This is the bowl of a tabletop charcoal grill, carried by hand from both sides. Heights are from its foot soles, angles from the front.

- Board: a recess 227 mm across, 4 deep, locates the feet. Keep an air gap above it.
- Ash dish: 221 mm across; its underside has a recess, flat over 157 mm, to be held at 21 mm.
- Water ring: hangs at 103 mm by a ledge outside its 283 mm wall, and presses down with up to 55 N.
- Damper: a sprung band, 293.4 mm outside, 38 high, centred at 58 mm. Friction can drag it 12 mm inward. Its five ports, 48 x 26 mm, stand at 48, 128, 178, -132 and -52 degrees when open, and 23 degrees less when shut.
- Stem: 7 mm thick, at 58 mm, swings 11.4 degrees each way from the front and stops against you, with up to 112 N.

A pot at 600 C hangs inside. Yearly need: 30,000.

Feet, grips, damper seat and supports can all be one piece if the bowl is cast, so it is grey iron, sand cast round one core, with 4 mm as the basic wall. The mould parts at the wall's widest line, 309 mm across.

Inside, the wall is nearly upright at 293.4 mm, as the band's seat, and up to 7.8 mm thick. Six steps reach 14.7 mm in from it, so they still carry the band when it is dragged 12 mm.

Windows of 68 x 31 mm at 50, 130, 180, -130 and -50 degrees clear the open ports and miss the shut ones by over 5 mm. The stem's slot is 68 x 9 mm; its ends are the stops.

The ground rim has a 286 mm mouth, about 1.4 mm clear of the ring all round. Three pips, 6 mm high, centre the dish.

The floor is closed and stands 11 mm above the soles. The feet are cored out to an even wall, so that they freeze with the floor. Two hollow lugs, 60 mm wide, are the grips. They are one iron with the bowl, so they burn bare hands while the charcoal glows: the grill may only be carried cold. Each grip says so on its upper side, "HOT! CARRY ONLY WHEN COLD", in letters 5 mm high, printed in black heat-proof paint over the bowl's silver coat. The instructions sold with the grill repeat it.

The model, in FreeCAD:

```python
"""Body. Heights (Z) run from the table, 11 mm below the foot soles; the front looks to -Y."""

import FreeCAD as App
import Part
from FreeCAD import Vector
from math import hypot, sin, sqrt, tan

BASE_T = 15
RECESS_DEEP = 4
WALL = 4
BELLY_R, BELLY_Z = 154.5, 69  # the widest line, where the mould parts
BOWL_R = 52  # the curve of the wall below it
SHOULDER_R, SHOULDER_Z = 151, 99
NECK_R, NECK_Z, RIM_Z = 147.5, 103, 114
BLEND_R = 3
UNDER_Z, HEEL_R = 22, 20  # the floor stands clear of the board, open to the air all round
FLOOR_Z = UNDER_Z + WALL
FEET, FOOT_AT, FOOT_D, FOOT_Z = 4, 102, 16, BASE_T - RECESS_DEEP
FOOT_FLARE, HOLLOW_D = 5, 10  # the feet are cored out from inside to an even wall, so that they freeze with the floor
PIPS, PIP_AT, PIP_D, PIP_H = 3, 74, 6, 6  # they centre the ash dish and hold it off the floor
DRAFT = 0.035  # 2 degrees
LUG_R, LUG_CROWN_R, LUG_W, LUG_Z, LUG_EDGE_R = 170, 29, 60, 55, 7  # the grips get hot: a warning is printed on top of each
WINDOW_L, WINDOW_H = 68, 31
WINDOW_ANGLES = (50, -50, 130, -130, 180)  # from the front
SLOT_L, SLOT_H = 68, 9
MOUTH_R = 143
SEAT_R, SEAT_DRAFT = 146.7, 0.01  # the inside is upright at the height of the openings, as an unbroken seat for the damper
REST_W, REST_R = 6, 132  # a step under each opening carries the damper, also where friction drags it 12 mm off its seat
DAMPER_H = 38
REST_Z = BELLY_Z - DAMPER_H / 2


def turned(shape, angle):
    """The shape turned about the axis by so many degrees."""
    return shape.rotated(Vector(0, 0, 0), Vector(0, 0, 1), angle)


def middle(edge):
    """The point halfway along an edge."""
    return edge.valueAt(sum(edge.ParameterRange) / 2)


def circles(shape, low, high, radius):
    """The circular edges between those heights that are smaller than that radius."""
    return [
        e for e in shape.Edges
        if low < e.CenterOfMass.z < high and isinstance(e.Curve, Part.Circle) and e.Curve.Radius < radius
    ]


def arc(start, end, centre):
    """Three points of the short arc around that centre."""
    out = ((start - centre) + (end - centre)).normalize()
    return start, centre + out * (start - centre).Length, end


def rounded(before, corner, after, radius):
    """The arc that rounds a corner between two straight lines."""
    u = (before - corner).normalize()
    v = (after - corner).normalize()
    half = u.getAngle(v) / 2
    centre = corner + (u + v).normalize() * (radius / sin(half))
    reach = radius / tan(half)
    return arc(corner + u * reach, corner + v * reach, centre)


def rounded_to_curve(start, toward, centre, curve_r, radius):
    """The arc that leads from a straight line into the curve around that centre, from within."""
    along = (toward - start).normalize()
    foot = start + along * (centre - start).dot(along)
    height = (centre - foot).Length
    inward = (centre - foot).normalize()
    touch = foot + along * sqrt((curve_r - radius) ** 2 - (height - radius) ** 2)
    middle_point = touch + inward * radius
    return arc(touch, centre + (middle_point - centre).normalize() * curve_r, middle_point)


def face(*pieces):
    """The face within these points and arcs, joined by straight lines."""
    edges = []
    for last, piece in zip((pieces[-1], *pieces), pieces):
        if (piece[0] - last[-1]).Length > 1e-6:
            edges.append(Part.LineSegment(last[-1], piece[0]).toShape())
        if len(piece) == 3:
            edges.append(Part.Arc(*piece).toShape())
    return Part.Face(Part.Wire(edges))


def cones(z, at, count, start, bottom_r, top_r, height):
    """A ring of upright cones that stand at that height."""
    cone = Part.makeCone(bottom_r, top_r, height, Vector(at, 0, z))
    return [turned(cone, start + i * 360 / count) for i in range(count)]


def lug(inset=0):
    """The right-hand grip, or with an inset the hollow in it."""
    half, low, high = LUG_W / 2 - inset, LUG_Z + inset, BELLY_Z + LUG_CROWN_R + 10
    back = LUG_R - LUG_CROWN_R + 2
    side = [(half - DRAFT * abs(z - BELLY_Z), z) for z in (low, BELLY_Z, high)]
    a, b, c = [Vector(back, y, z) for y, z in side]
    d, e, f = [Vector(back, -y, z) for y, z in side[::-1]]
    corner_r = LUG_EDGE_R + 1 - inset
    profile = face(
        rounded(f, a, b, corner_r),
        rounded(a, b, c, 50),
        (c,),
        (d,),
        rounded(d, e, f, 50),
        rounded(e, f, a, corner_r),
    )
    ring = Part.makeTorus(
        LUG_R - LUG_CROWN_R, LUG_CROWN_R - inset, Vector(0, 0, BELLY_Z), Vector(0, 0, -1), -180, 180
    )
    grip = profile.extrude(Vector(LUG_CROWN_R, 0, 0)).common(ring)
    crown = [s for s in grip.Faces if isinstance(s.Surface, Part.Toroid)]
    edges = [e for s in crown for e in s.Edges if e.CenterOfMass.x > LUG_R - LUG_CROWN_R + 3]
    return grip.makeFillet(LUG_EDGE_R - inset, edges)


def with_lugs(shape, radius, inset=0):
    """The round shape of that radius with a lug on either side, blended in."""
    def meets(edge):
        x, y, _ = middle(edge)
        return 1 < abs(y) < LUG_W / 2 and hypot(x, y) < radius + 0.1

    right = lug(inset)
    left = turned(right, 180)
    shape = shape.fuse([right, left])
    return shape.makeFillet(BLEND_R, [e for e in shape.Edges if meets(e)])


def body_outside():
    """The body as one solid lump."""
    belly = Vector(BELLY_R, 0, BELLY_Z)
    shoulder = Vector(SHOULDER_R, 0, SHOULDER_Z)
    neck = Vector(NECK_R, 0, NECK_Z)
    rim = Vector(NECK_R - DRAFT * (RIM_Z - NECK_Z) / 2, 0, RIM_Z)
    bowl_centre = Vector(BELLY_R - BOWL_R, 0, BELLY_Z)
    # the wall above the belly starts upright and ends at the shoulder
    inward = BELLY_R - SHOULDER_R
    side_r = ((SHOULDER_Z - BELLY_Z) ** 2 + inward**2) / (2 * inward)
    side_centre = Vector(BELLY_R - side_r, 0, BELLY_Z)

    under = Vector(0, 0, UNDER_Z)
    line_end, heel_end, heel_centre = None, None, None
    heel = curve_corner(under, Vector(BELLY_R, 0, UNDER_Z), bowl_centre, BOWL_R, HEEL_R)
    bend = curve_corner(neck, shoulder, side_centre, side_r, 2 * BLEND_R)
    half = face(
        (under,),
        heel,
        arc(heel[-1], belly, bowl_centre),
        arc(belly, bend[-1], side_centre),
        bend[::-1],
        rounded(shoulder, neck, rim, 2 * BLEND_R),
        (rim,),
        (Vector(0, 0, RIM_Z),),
    )
    lump = half.revolve(Vector(0, 0, 0), Vector(0, 0, 1), 360)
    lump = with_lugs(lump, BELLY_R)
    lump = lump.fuse(cones(FOOT_Z, FOOT_AT, FEET, 0, FOOT_D / 2, FOOT_D / 2 + FOOT_FLARE, FLOOR_Z - FOOT_Z))
    return lump.makeFillet(BLEND_R, circles(lump, UNDER_Z - 0.01, UNDER_Z + 0.01, FOOT_D))


def curve_corner(start, toward, centre, curve_r, radius):
    """The arc that rounds the corner where a straight line meets the curve around that centre."""
    touch, curve_end, own_centre = (
        rounded_to_curve(start, toward, centre, curve_r, radius)[i] for i in (0, 2, 2)
    )
    along = (toward - start).normalize()
    foot = start + along * (centre - start).dot(along)
    own_centre = touch + (centre - foot).normalize() * radius
    curve_end = centre + (own_centre - centre).normalize() * curve_r
    return arc(touch, curve_end, own_centre)


def openings(reach):
    """The windows and the stem's slot, as plugs that end at that radius."""
    plugs = []
    for angle, long, high in [(0, SLOT_L, SLOT_H), *[(a, WINDOW_L, WINDOW_H) for a in WINDOW_ANGLES]]:
        r = high / 2
        x = long / 2 - r
        slot = face(
            (Vector(x, -reach, BELLY_Z - r), Vector(x + r, -reach, BELLY_Z), Vector(x, -reach, BELLY_Z + r)),
            (Vector(-x, -reach, BELLY_Z + r), Vector(-x - r, -reach, BELLY_Z), Vector(-x, -reach, BELLY_Z - r)),
        )
        plugs.append(turned(slot.extrude(Vector(0, reach - REST_R + 5, 0)), angle))
    return plugs


def body_room():
    """The inside of the body, which the core forms; it narrows both ways from the parting."""
    def seat(z):
        return Vector(SEAT_R - SEAT_DRAFT * abs(z - BELLY_Z), 0, z)

    def under_rest(edge):
        """Whether a step meets the bowl along this edge."""
        x, y, z = middle(edge)
        r = hypot(x, y)
        on_bowl = abs(hypot(r - BELLY_R + BOWL_R, z - BELLY_Z) - BOWL_R + WALL) < 0.01
        return on_bowl and abs(y) > 1 and r > REST_R - 2 and z < REST_Z - 1

    bowl_centre = Vector(BELLY_R - BOWL_R, 0, BELLY_Z)
    bowl_top = Vector(BELLY_R - BOWL_R + sqrt((BOWL_R - WALL) ** 2 - (BELLY_Z - REST_Z) ** 2), 0, REST_Z)
    floor = Vector(0, 0, FLOOR_Z)
    heel = curve_corner(floor, Vector(BELLY_R, 0, FLOOR_Z), bowl_centre, BOWL_R - WALL, HEEL_R - WALL)
    shoulder = seat(SHOULDER_Z - 1)
    neck = Vector(MOUTH_R + DRAFT * (RIM_Z - NECK_Z) / 2, 0, NECK_Z - 2)
    mouth = Vector(MOUTH_R, 0, RIM_Z + 1)
    half = face(
        (floor,),
        heel,
        arc(heel[-1], bowl_top, bowl_centre),
        (seat(BELLY_Z),),
        rounded(seat(BELLY_Z), shoulder, neck, BLEND_R),
        rounded(shoulder, neck, mouth, BLEND_R),
        (mouth,),
        (Vector(0, 0, RIM_Z + 1),),
    )
    room = half.revolve(Vector(0, 0, 0), Vector(0, 0, 1), 360)
    room = with_lugs(room, SEAT_R, WALL)
    room = room.fuse(
        cones(FOOT_Z + WALL, FOOT_AT, FEET, 0, HOLLOW_D / 2, HOLLOW_D / 2 + FOOT_FLARE, FLOOR_Z - FOOT_Z)
    )
    room = room.makeFillet(BLEND_R, circles(room, 0, FLOOR_Z + 1, HOLLOW_D))
    room = room.cut(cones(FLOOR_Z, PIP_AT, PIPS, 90, PIP_D / 2 + 1, PIP_D / 2, PIP_H))
    room = room.makeFillet(BLEND_R, circles(room, FLOOR_Z - 0.01, FLOOR_Z + 0.01, PIP_D))

    flare = 2 * (REST_Z - FLOOR_Z) * tan(DRAFT)
    sections = []
    for z, grow in ((REST_Z, 0), (FLOOR_Z, flare / 2)):
        x, near, far = REST_W / 2 + grow, -REST_R + grow, -BELLY_R - grow
        corners = [Vector(-x, far, z), Vector(x, far, z), Vector(x, near, z), Vector(-x, near, z)]
        sections.append(Part.makePolygon([*corners, corners[0]]))
    rest = Part.makeLoft(sections, True, True)
    room = room.cut([turned(rest, angle) for angle in (0, *WINDOW_ANGLES)])
    return room.makeFillet(BLEND_R, [e for e in room.Edges if under_rest(e)])


result = body_outside().cut(body_room()).cut(openings(LUG_R))
Part.show(result)
```
